- Job: hold the upper end of a rear landing leg against the side of a drone's plastic frame.
- All positions are from the centre of the leg tube's upper end, in the leg's upright plane: outboard along the leg in plan, and up.
- Leg: 28 mm tube, 51.4° below level, cross-drilled for an M5 bolt 28 mm from its end.
- Frame: a flat upright wall, 4 mm thick and parallel to that plane, 4 mm to one side of it. It reaches only from 54 to 20 mm inboard, and from 65 mm down to 28 mm up. Two 6.6 mm holes lie 37 mm inboard, one 4 mm up and one 46 mm down. Screws enter from the wall's far side.
- On the other side of the aircraft the wall is on the opposite face; one piece must suit both.
- A landing pushes up with 270 N, 151 mm outboard and 52 mm to the side.
- 3,000 a year, outdoors, among pesticides.

The frame's wall stands beside the leg, so this socket needs an upright tongue. It is 8 mm thick and centred on the leg's plane, which puts a face 4 mm out on either side. One A380 casting then fits left and right, and its die parts on that plane.

In that plane the landing load turns about the screws: 270 N × 188 mm / 50 mm is about 1.0 kN on each. The 52 mm sideways offset adds 14 N·m across the wall, which pulls on the same screws. The tongue is tapped M6 right through its 8 mm, so the screws can enter from either face. Pockets on both faces thin the middle to a 4 mm web and leave full thickness round the threads.

The bore is cast round a slide and finished to 28.2 mm over 40 mm. Its closed end stops the tube. Flats 33 mm apart seat the cross bolt.

The part in FreeCAD (millimetres):

```python
"""Rear leg socket. x runs down the leg from the tube's end; the tongue lies against the frame's wall."""

from math import degrees, radians, sin, tan
import FreeCAD as App
import Part
from FreeCAD import Vector

SIDES = (1, -1)
DRAFT = 1
TRACK = 458
SKID_Z = 27
SKID_PATH = [(118, -272, 384), (TRACK / 2, -490, SKID_Z), (TRACK / 2, 476, SKID_Z), (141, 132, 472)]
LEG_SOCKET_D, LEG_BORE, LEG_SOCKET_L, LEG_BOLT_X, LEG_BOLT_GRIP = 34, 28.2, 40, 28, 33
TONGUE_T, TONGUE_PLAN, TONGUE_SCREWS = 8, [(-54, 26), (-54, -62), (0, -62), (16, -20), (8, 16)], [(-37, 4), (-37, -46)]
TONGUE_POCKET = [(-50, -4), (-50, -38), (-29, -38), (-28, -58), (-3, -58), (4, -39), (-22, -4)]
UP, DOWN = Vector(0, 0, 1), Vector(0, 0, -1)


def leg_slope(rear):
    """How far the leg points down from level."""
    end, corner = (SKID_PATH[3], SKID_PATH[2]) if rear else SKID_PATH[:2]
    return degrees((Vector(*corner) - Vector(*end)).getAngle(UP)) - 90


def bore(at, along, d, depth):
    """A drilled hole's cylinder, started 3 above the surface."""
    return Part.makeCylinder(d / 2, depth + 3, at - along * 3, along)


def outline(points, z=0, inset=0, radius=1):
    """A counterclockwise polygon, moved inward and with its corners rounded."""
    corners = [Vector(x, y, z) for x, y in points]
    normals = [UP.cross(b - a).normalize() for a, b in zip(corners, corners[1:] + corners[:1])]
    corners = [p + (m + n) * (inset / (1 + m.dot(n))) for p, m, n in zip(corners, normals[-1:] + normals, normals)]
    rounds = []
    for before, p, after in zip(corners[-1:] + corners, corners, corners[1:] + corners[:1]):
        u = (before - p).normalize()
        v = (after - p).normalize()
        half = u.getAngle(v) / 2
        middle = (u + v).normalize()
        reach = radius / tan(half)
        rounds.append((p + u * reach, p + middle * (radius / sin(half) - radius), p + v * reach))
    edges = []
    for this, following in zip(rounds, rounds[1:] + rounds[:1]):
        edges.append(Part.Arc(*this).toShape())
        edges.append(Part.LineSegment(this[2], following[0]).toShape())
    return Part.Wire(edges)


def drafted(points, z0, z1, radius, draft=DRAFT):
    """A prism that narrows from z0 toward z1."""
    sections = [outline(points, z, abs(z - z0) * tan(radians(draft)), radius) for z in (z0, z1)]
    return Part.makeLoft(sections, True, True)


def post(x, y, z0, z1, d, draft=DRAFT):
    """A boss or core pin, d across at its tip z1 and thicker toward z0."""
    height = abs(z1 - z0)
    cone = Part.makeCone(d / 2 + height * tan(radians(draft)), d / 2, height,
                         Vector(x, y, z0), UP if z1 > z0 else DOWN)
    # seam toward y, clear of the socket's crown
    return cone.rotated(Vector(x, y, 0), UP, 90)


def gate_flat(x):
    """The waste beyond a small drafted flat across a casting's parting, where its gate is trimmed off."""
    z, y = 20, 60
    slant = z * tan(radians(DRAFT))
    points = [(x - 10, -z), (x + slant, -z), (x, 0), (x + slant, z), (x - 10, z), (x - 10, -z)]
    profile = Part.Face(Part.makePolygon([Vector(a, y, b) for a, b in points]))
    return profile.extrude(Vector(0, -2 * y, 0))


def leg_bolt_seats():
    return [post(LEG_BOLT_X, 0, side * LEG_SOCKET_D, side * LEG_BOLT_GRIP / 2, 12, 10) for side in SIDES]


def level(shape):
    """Turn a shape from the tongue's frame into the leg's."""
    return shape.rotated(Vector(0, 0, 0), UP, leg_slope(True))


# socket with its closed end, the seam turned into the tongue
tube = Part.makeCylinder(LEG_SOCKET_D / 2, LEG_SOCKET_L + 3, Vector(-3, 0, 0), Vector(1, 0, 0))
end = Part.makeCone(3, LEG_SOCKET_D / 2, 2, Vector(-5, 0, 0), Vector(1, 0, 0))
body = tube.fuse(end).rotated(Vector(0, 0, 0), Vector(1, 0, 0), 90)

tongue = [level(drafted(TONGUE_PLAN, 0, side * TONGUE_T / 2, radius=4, draft=3)) for side in SIDES]
socket = body.multiFuse(tongue)

cuts = [level(drafted(TONGUE_POCKET, side * TONGUE_T / 2, side * 2, radius=3, draft=10)) for side in SIDES]
cuts.append(gate_flat(level(outline(TONGUE_PLAN, radius=4)).BoundBox.XMin + 0.9))
cuts += leg_bolt_seats()
cuts.append(bore(Vector(LEG_SOCKET_L, 0, 0), Vector(-1, 0, 0), LEG_BORE, LEG_SOCKET_L))
cuts.append(bore(Vector(LEG_BOLT_X, 0, LEG_BOLT_GRIP / 2), DOWN, 5.3, LEG_SOCKET_D + 4))
cuts += [level(bore(Vector(a, b, TONGUE_T / 2), DOWN, 6, TONGUE_T + 3)) for a, b in TONGUE_SCREWS]
for tool in cuts:
    socket = socket.cut(tool)

result = socket.removeSplitter()
Part.show(result)
```
